A washing machine's pump draws from a tank through a pipe in the tank's upright wall. This part keeps debris out of that pipe. 40 a year.

Heights are from the tank floor, widths from the pipe's centreline.

- The pipe is 88.9 mm in diameter, centred 146 mm high, and stands 2 mm proud of the wall. It draws 55 m³/h.
- The smallest nozzle downstream has a 3 mm bore.
- Two upright guides on the wall, 150 mm tall, hold the part. Their lips begin 153 mm each side of centre. The pockets behind are 2.5 mm deep out to 169 mm, then slope shut at 179 mm.
- The water never falls below 281 mm. A separate lid, cut to suit, will be welded in below that level so that no air is drawn.
- It is lifted straight out by hand every day, with the tank full or empty, and hosed.
- The water is greasy, with mild acid disinfectant.

The part needs plenty of fine openings, and must slide out upward. I fold a three-sided box from 1.5 mm 304 sheet; the tank wall is its fourth side. Laser cutting makes the slots without a tool.

Slots 1.5 mm wide are half the smallest nozzle bore. There are 230 of them, 90 mm long, on the front and both sides: 31,000 mm² in all. 15.3 l/s through that is 0.49 m/s, slow enough not to pin debris hard.

The box is 303 mm wide outside, which leaves 1.5 mm to each guide lip. Wings 20 mm wide slide in the pockets. It is 130 mm deep inside, so water from the side slots also reaches the pipe.

The slots end 225 mm up, so the lid fits between them and the lowest water. The sheet goes on to 330 mm. A 100 × 25 mm hand slot sits there, above the lid and the lowest water, where all that it lets in still meets the lid.

A second slot in the front, 100 × 20 mm and centred 266 mm up, keeps the lid flooded. Without it the sheet is closed from 225 to 292.5 mm, so once the water falls below 292.5 mm almost none reaches the top of the lid, and what lies there drains through the gap of up to 1 mm at the tank wall. As the slots clog, the pump then draws air through that gap. The second slot spans 256 to 276 mm, so even the lowest water covers it by 5 mm. Debris that enters there, or by the hand slot when the water is high, still meets the gap at the wall. That is 1 mm at most along the lid's edge and under 2 mm at its two corners, where the sheet bends into the wings: wider there than the screen's slots, but less than the 3 mm nozzle bore.

I ask the lid's designer to keep its top no higher than 255 mm, clear of that slot. A lid of 1.5 mm sheet, laid with its underside at 250 mm, ends at 251.5 mm.

CAD program (build123d, mm):

```python
"""Suction strainer. Stands on z = 0 against the tank's wall, x = 0."""

import math
from build123d import *

X, Y, Z = Vector(1, 0, 0), Vector(0, 1, 0), Vector(0, 0, 1)
SIDES = (1, -1)  # the box's two side walls
SKIN = 1.5  # sheet thickness

class STRAINER:
    wide, deep, high, wing = 300, 130, 330, 20
    slot, slot_l, pitch, rows, columns, side_columns, middle = 1.5, 90, 4, 2, 67, 24, 130
    lid, guide = 250, 150

HAND_HOLE = (100, 25)
FLOOD_HOLE, FLOOD_Z = (100, 20), 266  # over the lid and under the lowest water, so that the lid stays flooded


def at(origin, z_dir=Z, x_dir=None):
    """A place whose z axis points along z_dir."""
    return Location(Plane(origin, x_dir if x_dir is not None else Y if abs(Vector(z_dir).X) > 0.5 else X, z_dir))


def folded(points, thick, radius=None):
    """The section of a folded sheet: one face runs through the points, and the metal lies to its left."""
    radius = radius or thick
    face = [Vector(*p) for p in points]
    ways = [(b - a).normalized() for a, b in zip(face, face[1:])]
    lefts = [Z.cross(way) for way in ways]
    rails = []
    for depth in (0, thick):
        last, edges = face[0] + lefts[0] * depth, []
        for corner, way, way_on, left, left_on in zip(face[1:], ways, ways[1:], lefts, lefts[1:]):
            hand = math.copysign(1, way.cross(way_on).Z)
            bend = radius + thick if hand > 0 else radius
            centre = corner - way * bend * math.tan(math.radians(way.get_angle(way_on)) / 2) + left * hand * bend
            arc = [centre - n * (hand * bend - depth) for n in (left, (left + left_on).normalized(), left_on)]
            edges += [Edge.make_line(last, arc[0]), Edge.make_three_point_arc(*arc)]
            last = arc[2]
        rails += [*edges, Edge.make_line(last, face[-1] + lefts[-1] * depth)]
    ends = [Edge.make_line(face[k], face[k] + lefts[k] * thick) for k in (0, -1)]
    section = Face(Wire(rails + ends))
    return section if section.normal_at().Z > 0 else -section


s = STRAINER
with BuildPart() as strainer:
    with BuildSketch():
        add(folded([(0, -s.wide / 2 - s.wing), (0, -s.wide / 2), (-s.deep, -s.wide / 2), (-s.deep, s.wide / 2), (0, s.wide / 2), (0, s.wide / 2 + s.wing)], SKIN))
    extrude(amount=s.high)
    for field, columns in ((at((-s.deep, 0, s.middle), X), s.columns), *[(at((-s.deep / 2, t * s.wide / 2, s.middle), Y), s.side_columns) for t in SIDES]):
        with Locations(field):
            with GridLocations(s.pitch, s.slot_l + 10, columns, s.rows):
                Box(s.slot, s.slot_l, 4 * SKIN, mode=Mode.SUBTRACT)
    with BuildSketch(Plane.YZ.offset(-s.deep)):
        with Locations((0, s.high - 25)):
            SlotOverall(*HAND_HOLE)
        with Locations((0, FLOOD_Z)):
            SlotOverall(*FLOOD_HOLE)
    extrude(amount=-SKIN, mode=Mode.SUBTRACT)

result = strainer.part
```
